Each stator tooth needs an end piece that the coil is wound over; with both ends of twelve teeth that is 48,000 a year. Heights are from the stack's end face, radii from the motor's axis.

The tooth is 12 mm wide, its winding room runs from 39.5 to 56.5 mm radius, and it has a 3 mm hole at 60 mm. Slot liners stand 3 mm out of the stack along both tooth sides and must lie against your piece. They are 0.5 mm thick, and their legs turn away from the tooth just inside both ends of the winding room. The coil is 1.5 mm wire, pulled tight, and shouldn't bend to less than 2.5 mm inside radius. Its end rises to 10.1 mm at the inner side and 14.4 mm at the outer.

A connection board, 2 mm thick with 3 mm holes at 60 mm radius, rests at 15.5 mm. Teeth repeat every 30°, and the bore of 38 mm radius stays free. Windings reach about 140 °C at 600 V, and everything is then cast in epoxy.

Heat and winding pull call for a stiff plastic, and 48,000 a year pays for a mould: PPS with 40% glass. The piece parts at the face that lies on the stack, with 0.6° of draft.

The saddle is 11.9 mm wide, so the liners lie along its sides. Its upper edges have radii of 2.95 mm, which keeps the wire above its 2.5 mm limit. Underneath it is hollowed 4 mm deep, which leaves walls of about 2 mm and avoids a thick lump that would sink.

Two walls keep the turns in. The inner one is 1.2 mm thick and 11.5 mm high, and stays 0.25 mm outside the bore. The outer one is 2.4 mm thick, 26 mm wide and 15.5 mm high, and leaves about 4 mm to its neighbour.

A 2.8 mm peg below stands 3 mm into the stack. A post behind the outer wall carries the board at 15.5 mm, and a second peg, 2 mm long, ends flush with its top.

The model, in CadQuery:

```python
"""Tooth insulator."""

import math
import cadquery as cq

TOOTH_W = 12
SHOE_X = 39.5
YOKE_X = 56.5
PEG_R = 60
LINER_OVER = 3  # the liners stand out of the stack and lap the insulators
COIL_PLAY = 0.05
INNER_WALL, OUTER_WALL = (1.2, 17, 11.5), (2.4, 26, 15.5)  # insulator: thickness, width, height
INNER_WALL_X, OUTER_WALL_X = SHOE_X - COIL_PLAY - INNER_WALL[0] / 2, YOKE_X + COIL_PLAY + OUTER_WALL[0] / 2  # behind the liners' legs
SADDLE_H = TOOTH_W / 2 - COIL_PLAY  # and half its width: the liners lie against its sides
POST_D, PEG_D, PEG_H, MOULD_DRAFT = 4.4, 2.8, 3, 0.6


def lean(height):
    return height * math.tan(math.radians(MOULD_DRAFT))


def drafted_block(x, length, width, height, radius, draft):
    """A block with rounded corners that stands on z = 0 and narrows upwards."""
    figure = cq.Sketch().rect(length, width).vertices().fillet(radius)
    return cq.Workplane("XY", origin=(x, 0, 0)).placeSketch(figure).extrude(height, taper=draft)


def post(spot, d, start, end):
    """A drafted boss: d across at start, thinner at end."""
    height = abs(end - start)
    cone = cq.Solid.makeCone(
        d / 2, d / 2 - lean(height), height, cq.Vector(*spot, start), cq.Vector(0, 0, end - start)
    )
    return cq.Workplane(obj=cone)


def saddle_hollow():
    return drafted_block((SHOE_X + YOKE_X) / 2, YOKE_X - SHOE_X - 0.5, TOOTH_W - 3.5, TOOTH_W / 3, 2.5, 25)


top, corner = SADDLE_H - lean(SADDLE_H), SADDLE_H - LINER_OVER
saddle = (
    cq.Sketch()
    .polygon([(-SADDLE_H, 0), (SADDLE_H, 0), (top, SADDLE_H), (-top, SADDLE_H), (-SADDLE_H, 0)])
    .vertices(">Y")
    .fillet(corner)  # the wire turns over it
)
insulator = (
    cq.Workplane("YZ", origin=(INNER_WALL_X, 0, 0))
    .placeSketch(saddle)
    .extrude(OUTER_WALL_X - INNER_WALL_X)
)
for (thick, width, height), x in ((INNER_WALL, INNER_WALL_X), (OUTER_WALL, OUTER_WALL_X)):
    insulator = insulator.union(drafted_block(x, thick, width, height, 0.5, MOULD_DRAFT))

result = (
    insulator
    .union(post((PEG_R, 0), POST_D, 0, OUTER_WALL[2]))
    .union(post((PEG_R, 0), PEG_D, OUTER_WALL[2], OUTER_WALL[2] + PEG_H - 1))  # locates the connection board, which rests on the post
    .union(post((PEG_R, 0), PEG_D, 0, -PEG_H))  # stands in the stack
    .cut(saddle_hollow())
)
```
